A sprung roller keeps a telescope's table from lifting in a gust. This axle carries the roller at the side of an aluminium lever.

**Fits**
- Roller bearing: 8 mm bore, 7 mm wide; inner ring 12.5 mm across.
- A 0.5 mm shim separates the bearing from the lever.
- Lever: wall 7.5 mm thick with an 8 mm hole. An M4 set screw bears on the axle from below, in the middle of the wall.
- Another part slides past 3 mm beyond the bearing's free face.

**Duty**
- 284 N across the axle at the bearing's middle, all the time.
- The bearing mustn't come off sideways. The axle must come out again for repair.
- Dew; 50 pieces a year.

The axle is a headed pin, turned from stainless 303 bar and parted off, with one milled flat.

The shaft is 7.99 mm, a sliding fit in both the bearing and the lever. Its head keeps the bearing on. At 1.5 mm thick it leaves half of the 3 mm gap to the passing part, and at 11 mm diameter it touches only the bearing's inner ring.

Bearing, shim and wall add up to 15 mm. The shaft is 14.5 mm long, so it fills the wall past the set screw without standing out behind.

The set screw bears on a flat, 0.5 mm deep and from 9 to 13.5 mm from the head's underside. On a round shaft the screw would raise a burr, and with only 0.01 mm of play in the lever and the bearing, the burr could jam there when the axle has to come out for repair. On the flat it stays within the 7.99 mm. At assembly the head is turned until the flat shows in the screw's hole.

The roller overhangs, and its load acts 4 mm from the wall: 284 × 4 = 1,136 N·mm. On an 8 mm shaft that is 23 MPa, and the flat takes only 7% off its strength in bending, so there is no need for a thicker axle or a second support.

CAD program (FreeCAD, mm):

```python
"""Counter axle. z = 0 is the underside of its head, and the flat on +y faces the set screw."""

import FreeCAD as App
import Part
from FreeCAD import Vector

FIT = 0.02
LEAD_IN = 0.4
AXLE_D = 8
COUNTER_HEAD_D = 11
COUNTER_HEAD_T = 1.5
COUNTER_AXLE_L = 14.5
FLAT, COUNTER_FLAT = 0.5, (9, 13.5)  # its depth and its ends; the set screw's burr stays within the shaft's diameter


def turned(profile):
    """A solid of revolution about z through (diameter, z) points."""
    points = [Vector(d / 2, 0, z) for d, z in profile]
    face = Part.Face(Part.makePolygon(points + points[:1]))
    return face.revolve(Vector(0, 0, 0), Vector(0, 0, 1), 360)


c, d = LEAD_IN, AXLE_D - FIT / 2
low, high = COUNTER_FLAT

axle = turned([(0, -COUNTER_HEAD_T), (COUNTER_HEAD_D, -COUNTER_HEAD_T), (COUNTER_HEAD_D, 0), (d, 0), (d, COUNTER_AXLE_L - c), (d - 2 * c, COUNTER_AXLE_L), (0, COUNTER_AXLE_L)])
axle = axle.cut(Part.makeBox(2 * AXLE_D, AXLE_D, high - low, Vector(-AXLE_D, d / 2 - FLAT, low)))

result = axle.removeSplitter()
Part.show(result)
```
